At each corner of a robot track's bed, a plate must join the beam's end to the removable end plate. There are four corners a track, so 480 a year. Two corners are mirror images of the others, and one shape should serve all.

Take x from the track's centre line and z from the floor. The beam is a 200 mm square box with 8 mm walls, x = 245 to 445, z = 120 to 320, and is welded to the inner face. The end plate bolts on from outside with M20 screws at x = 340, z = 125 and 257, which reach 20 mm in. When the carriage hits the buffers, it pushes the end plate outward with 42 kN a side on average, at z = 400.

A rack seat that starts at the inner face is milled after welding, and the cutter runs out past it. Keep clear outside x = 450 above z = 270. Stay 30 mm off the floor and within x = 475.

The buffer's push lies above both screws, so the end plate levers about the flange's lower edge. That is why the flange reaches down to z = 45, 75 mm below the beam. The moment there is 42 x 0.355 = 14.9 kN m, and the upper screw takes about 62 kN of pull.

The plate is 25 mm thick S235. Over the 20 mm engaged, the thread sees roughly 62,000 / (π x 20 x 20 x 0.8) = 62 MPa of shear from this pull, which mild steel bears. Tightening can do more harm: the full 190 kN of a class 10.9 screw would bring 189 MPa, and S235 yields in shear at about 130. So the screws are set to 100 kN, with about 290 N m when oiled. That brings 99 MPa, and still holds the end plate against the 62 kN. But this is the pull at the average push, and a buffer pushes harder the further it is squeezed. If its push rises evenly, it ends at twice the average, 84 kN. The upper screw then takes about 124 kN, which parts the plates for a moment and brings 123 MPa, still short of 130. So the buffer may peak at 85 kN at most, which its data sheet has yet to show.

The outline stands 10 mm beyond the beam's inner side and 5 mm above it, to leave a ledge for the weld. On the outer side it reaches x = 470 at the bottom and steps in to 449 above z = 250, where the cutter runs out.

It is laser cut and flat, and both threads go right through. Turned over, the same piece therefore fits the mirrored corners. Both are tapped before the bed is welded, because the beam's lower wall, z = 120 to 128, then stands right behind the lower one and would stop the tap. The weld leaves out 30 mm there. Screws through a jig plate hold the threads in line meanwhile, and a bottoming tap cleans them afterwards.

CAD program (FreeCAD, mm):

```python
"""End flange, drawn flat: x is the track's, y is the height from the floor, and z runs through the thickness from the inner face out."""

import FreeCAD as App
import Part
from FreeCAD import Vector

BEAM = 200
BEAM_X, BEAM_Z = 345, 220
BEAM_OUT, BEAM_TOP = BEAM_X + BEAM / 2, BEAM_Z + BEAM / 2
FLANGE_T = 25
END_W = 950
END_SCREW_X, END_SCREW_ZS = 340, (125, 257)

FLANGE_OUTLINE = [(BEAM_X - 110, 45), (END_W / 2 - 5, 45), (END_W / 2 - 5, 230), (BEAM_OUT + 4, 250), (BEAM_OUT + 4, BEAM_TOP + 5), (BEAM_X - 110, BEAM_TOP + 5)]
FLANGE_TAPS = [Part.makeCylinder(20 / 2, FLANGE_T + 2, Vector(END_SCREW_X, z, -1)) for z in END_SCREW_ZS]

points = [Vector(x, y, 0) for x, y in FLANGE_OUTLINE]
flange = Part.Face(Part.makePolygon(points + points[:1])).extrude(Vector(0, 0, FLANGE_T))

# every upright corner is rounded but the one at y = 250
corners = [e for e in flange.Edges if e.BoundBox.ZLength > FLANGE_T / 2 and abs(e.CenterOfMass.y - 250) > 1]
flange = flange.makeFillet(5, corners)

result = flange.cut(FLANGE_TAPS)
Part.show(result)
```
